- Protects the force sensor behind an exoskeleton wearer's back: in a stumble it must catch a floating bar and lead the blow into the frame.
- Datum: the front face of the frame's square tube; distances run forward from it unless stated.
- Bar: 4.8 mm thick, from 41.0 to 45.8 mm, with an 11.5 mm hole round this piece.
- In normal use the bar must float free by 2.5 mm forward and back, and at least 1.5 mm sideways.
- Tube: a 12 mm hole in the front wall; the rear wall's inside face is 48.7 mm behind the datum, with a 5.5 mm hole on the same axis.
- The bar has to come off for service, forwards.
- Load: 700 N in any direction, rarely.
- Yearly need: 20.

The post is a stepped pin, turned from 6061 bar. Its 11.9 mm body fits the hole in the tube's front wall and butts against the rear wall, where a screw from behind holds it. Two walls 49 mm apart share the bending.

In front, an 8 mm neck passes the bar's hole with 1.75 mm all round. The neck is 9.8 mm long: the bar's 4.8 mm and 2.5 mm on either side. A 15 mm collar catches the bar behind. In front a washer does, on a screw in the post's end, so the bar comes off forwards.

The worst load is 700 N across. At the tube's face, up to 46 mm behind the bar's middle, it bends the body with 32 N m, which is 194 MPa against a yield of about 275. In the neck, drilled for its M5 thread, the lever is at most 7.4 mm and the stress about 120 MPa.

The part in OpenSCAD (millimetres):

```openscad
// Guard post. Its collar and washer catch the guard bar, and lead a stumble past the sensor into the frame's square tube.
// Z runs back from the post's front end, which lies 48.3 mm in front of the tube's front face.

$fn = 96;
eps = 0.01;

THIN_PLATE = 4.76;
MID_PLATE = 6.35;
PITCH = 0.8;  // M5
TAP_DRILL = 4.2;  // M5
LEAD = 0.5;  // lead-in chamfer
BRACKET_Y = [10, 122];
PELVIS_WALL = 2.1;
RIB = [6.35, 19.05];
GUARD_D = 12;
GUARD_NECK = 8;
GUARD_GAP = 2.5;

RIB_BACK = MID_PLATE + RIB[1];

neck = THIN_PLATE + 2 * GUARD_GAP;
long = BRACKET_Y[1] - PELVIS_WALL - RIB_BACK + GUARD_GAP;

neck_lead = 0.3;
collar_d = 15;
collar = 4;

// A thread up from z = 0, drilled three pitches deeper.
module blind_thread(m, deep) {
    core = TAP_DRILL / 2;
    floor_z = deep + 3 * PITCH;
    rotate_extrude()
        polygon([
            [0, -eps], [m / 2, -eps], [m / 2, deep], [core, deep],
            [core, floor_z], [0, floor_z + 0.6 * core]
        ]);
}

module post() {
    neck_r = GUARD_NECK / 2;
    collar_r = collar_d / 2;
    shaft_r = (GUARD_D - 0.1) / 2;
    rotate_extrude()
        polygon([
            [0, 0], [neck_r - neck_lead, 0], [neck_r, neck_lead], [neck_r, neck],
            [collar_r, neck], [collar_r, neck + collar],
            [shaft_r, neck + collar], [shaft_r, long - LEAD], [shaft_r - LEAD, long], [0, long]
        ]);
}

difference() {
    post();
    blind_thread(5, 10.5);
    translate([0, 0, long])
        mirror([0, 0, 1])
            blind_thread(5, 11.5);
}
```
